Two doors slide past each other across the front of an incubator. This part guides their lower edges. Datum: front edge of the incubator's floor; y runs inward, z up.

1. The floor is 714 mm wide between side walls.
2. Each door is 362 mm wide, 358 mm high and 5 mm thick, and weighs 7.6 N. The door planes are at y = 4.3 and 12.9 mm.
3. The doors' lower edges run at z = 2 mm. The rail above them has grooves that open at z = 356 mm and end at z = 364 mm.
4. The doors must lift out by hand for cleaning, without tools.
5. The floor has pilot holes for 4.2 mm tapping screws with 8 mm heads at x = 0 and ±260 mm from the middle, y = 23.5 mm.
6. A loose plate lies on the floor from y = 32.6 mm.
7. Sliding takes far less than 40 N, in moist gas at up to 60 °C.

Make 100 a year.

What sets the height is lifting the doors out. A door can rise 4 mm before it meets the end of the upper groove, which brings its lower edge to 6 mm. The ribs of this sill are 5 mm high, so the door swings out over them with 1 mm to spare. Ribs of 10 mm would still hold it by 4 mm.

Two grooves, 5.6 mm wide and 3 mm deep, give the 5 mm doors 0.6 mm of play. Their 2 mm floor sets the running height. The base goes on behind the grooves to a depth of 30 mm and carries the three screws, whose heads stay 2.3 mm clear of the rear rib. It ends 2.6 mm before the loose plate.

The section is the same from end to end, so it is extruded in 6063-T6, sawn to 710 mm and drilled. A year's need is only 71 m of bar. The length leaves 2 mm at each side wall.

CAD program (build123d, mm):

```python
"""Rear sill."""

from build123d import *

TAPPING_CLEAR = 5.2
LINER_W = 714
TRACK_BASE = 2
TRACK_W = 17.2
TRACK_FLANGE = 30
TRACK_SLOT = 5.6
TRACK_LANES = (4.3, 12.9)
TRACK_SCREW = 23.5
TRACK_SHORT = 2
SILL_H = 5
CUT = Mode.SUBTRACT


def on(frame, points, height=0):
    return [frame * Pos(u, v, height) for u, v in points]


def grid(us, vs):
    return [(u, v) for u in us for v in vs]


HERE = Location()
REAR_TRACK_HOLES, SIDE_TRACK_HOLES = [on(HERE, grid([-pitch, 0, pitch], [TRACK_SCREW]), TRACK_BASE) for pitch in (260, 140)]


def pierce(where, d, reach=7):
    with Locations(*where):
        Cylinder(d / 2, 2 * reach, mode=CUT)


def track_section(height):
    grooves = [(lane + s * TRACK_SLOT / 2, z) for lane in TRACK_LANES[::-1] for s, z in ((1, height), (1, TRACK_BASE), (-1, TRACK_BASE), (-1, height))]
    return [(0, 0), (TRACK_FLANGE, 0), (TRACK_FLANGE, TRACK_BASE), (TRACK_W, TRACK_BASE), (TRACK_W, height), *grooves, (0, height)]


span = LINER_W
holes = REAR_TRACK_HOLES
height = SILL_H

with BuildPart() as track:
    with BuildSketch(Plane.YZ):
        Polygon(*track_section(height), align=None)
    extrude(amount=span / 2 - TRACK_SHORT, both=True)
    pierce(holes, TAPPING_CLEAR)

result = track.part
```
